The upper bearing of our coater's spindle needs a cover. It lies flush with the top of its housing, resting on a circlip from below. Your part keeps it there when somebody pulls the chuck off the spindle, with up to 100 N, and is the last barrier against resist coming down the shaft, after the chuck's skirt and the bowl's neck.

Datum: the housing's top face, on the spindle axis.
- Bearing 6002: outside 32, bore 15. Only the outer ring may be touched; stay outside radius 13.5.
- Spindle collar above it: radius 10, turning at 10,000 rpm.
- Housing: outside radius 27, with three M3 threads on radius 20.5 at 90°, 210° and 330°. Nitrogen comes up through a 4 mm hole on the same radius at 270° and must pass on upward.
- The bowl closes in at radius 27 and 13 mm above the datum, screw heads included.

Solvent vapour is possible. 30 a year.

A close gap round a fast shaft calls for a round part with its bearing face and bore cut in one chucking, so I turn it in aluminium 6061-T6 and anodise it.

It is a disc 8 mm thick and 26.5 mm in radius, which clears the bowl. The flat underside presses on the bearing's outer ring from radius 13.5 outward. Inside that, a recess 1 mm deep keeps it off the inner ring. The bore is 10.3 mm in radius and leaves 0.3 mm round the collar: close enough to act as the last gap of the labyrinth, with no lip to rub at 10 m/s. Only the screws place the disc, though, and in their 3.4 mm holes it can shift by 0.2 mm, which leaves 0.1 mm on one side, and less if the holes are off their places. So wrap a strip of 0.25 mm shim round the collar while you tighten the screws, then draw it out and turn the spindle by hand to feel that it runs free.

Four 3.4 mm holes lie on radius 20.5. Three take the M3 screws, which share the 100 N pull at 33 N each; the fourth lets the nitrogen through. With 3 mm screw heads the stack is 11 mm high, under the 13 mm limit. The outer top edge is bevelled by 1 mm.

The model, in OpenSCAD:

```openscad
// Bearing cap. Keeps the upper bearing on its circlip; its close bore is the last gap of the labyrinth above the bearing.

$fn = 96;
eps = 0.01;

CLEAR_3 = 3.4;  // clearance hole for an M3 screw

function polar(r, angle) = [r * cos(angle), r * sin(angle)];
function circle_of(r, n, start = 0) = [for (k = [0 : n - 1]) polar(r, start + 360 * k / n)];

OUTER_RING_R = 13.5;  // a shoulder that bears on the outer ring alone
HOUSING_R = 27;
CAP_T = 8;
WALL_SCREW_R = 20.5;
CAP_SCREWS = circle_of(WALL_SCREW_R, 3, 90);
COLLAR_R = 10;

module holes(points, d, z0, z1) {
    for (p = points)
        translate([p[0], p[1], z0 - eps])
            cylinder(d = d, h = z1 - z0 + 2 * eps);
}

// Revolves a profile of [r, z] about z.
module turn(profile) {
    rotate_extrude()
        polygon(profile);
}

difference() {
    turn([
        [OUTER_RING_R, 0],
        [HOUSING_R - 0.5, 0],
        [HOUSING_R - 0.5, CAP_T - 1],
        [HOUSING_R - 1.5, CAP_T],
        [COLLAR_R + 0.3, CAP_T],
        [COLLAR_R + 0.3, 1],
        [OUTER_RING_R, 1]
    ]);
    holes(concat(CAP_SCREWS, [[0, -WALL_SCREW_R]]), CLEAR_3, 0, CAP_T);
}
```
